This support carries one side of a transformer coil, air-ducted in front, 8 mm above the lower yoke and also holds a 6.5 mm jumper wire that crosses in front, 177 mm forward of the core's mid-plane and 26 mm inside the cover. Measured from the leg's centre, the coil's layers lie 32.5 to 65.5 mm to the side and may bulge 3.7 mm; the leg is 60 x 130 mm, and steel clamps level with the yoke's top stand 67 to 71 mm in front of and behind the mid-plane, in one place as the only support. It is pushed in from the front while a hoist holds the coil, to the left of one leg and the right of another, and bears about 120 N in a 3 g bump, near windings up to 150 K above a 40 °C room; 4,000 are needed a year.

Two jobs share one flat piece: a block under the coil and a tongue for the wire. The block is 38 mm wide, to take all the layers, and 150 mm long, to bridge both clamps. Resting on them alone it sees 120 x 138/8 = 2,070 N mm, or 5 MPa in its 38 x 8 mm section.

The tongue is only 12 mm wide, because it passes under the coil's air ducts. A tie goes through its 6 mm hole and round the tip, and the wire lies on the 6 mm bridge between.

A 6 mm shoulder meets the leg's front face and sets the depth. The round relief behind it removes the radius that a cutter would leave, which would hold the shoulder off the leg. The rear end is chamfered 1 mm to enter under the coil. Turned over, the piece fits the other side of a leg.

It is routed from 8 mm glass-polyester sheet, since a laser would leave a charred edge that could track.

The model, in build123d:

```python
"""Cleat block. A coil block whose tongue reaches out under the coil and carries the long jumper. Origin: the middle of the block; the leg is at -x."""

from build123d import *

STACK = 130
BLOCK_W, BLOCK_L, BLOCK_T = 38, 150, 8  # wide enough for all six layers, bulged
CLEAT_W, CLEAT_R, CLEAT_Y = 12, 4, -177  # the tongue of a cleat block, and where the long jumper lies across it
CLEAT_HOLE, CLEAT_BRIDGE = 6, 6  # the cable tie goes through the hole and round the tongue's tip
CLEAT_LEAD_IN, CLEAT_STOP = 1, 6  # the block is pushed under the coil until its shoulder meets the leg
CLEAT_TIP_Y, CLEAT_HOLE_Y = CLEAT_Y - CLEAT_BRIDGE / 2, CLEAT_Y + (CLEAT_BRIDGE + CLEAT_HOLE) / 2

with BuildPart() as block:
    with BuildSketch() as outline:
        Rectangle(BLOCK_W, BLOCK_L)
        Rectangle(CLEAT_W, -CLEAT_TIP_Y, align=(Align.CENTER, Align.MAX))
        with Locations((-BLOCK_W / 2, -STACK / 2)):  # shoulder, and the cutter's relief behind it
            Rectangle(2 * CLEAT_STOP, (BLOCK_L - STACK) / 2, align=(Align.CENTER, Align.MAX))
            Circle(CLEAT_R, align=(Align.CENTER, Align.MIN), mode=Mode.SUBTRACT)
        fillet(outline.vertices().filter_by_position(Axis.Y, CLEAT_TIP_Y, -BLOCK_L / 2), CLEAT_R)
    extrude(amount=BLOCK_T / 2, both=True)
    chamfer(block.faces().sort_by(Axis.Y)[-1].edges(), CLEAT_LEAD_IN)
    with Locations((0, CLEAT_HOLE_Y)):
        Hole(CLEAT_HOLE / 2)

result = block.part
```
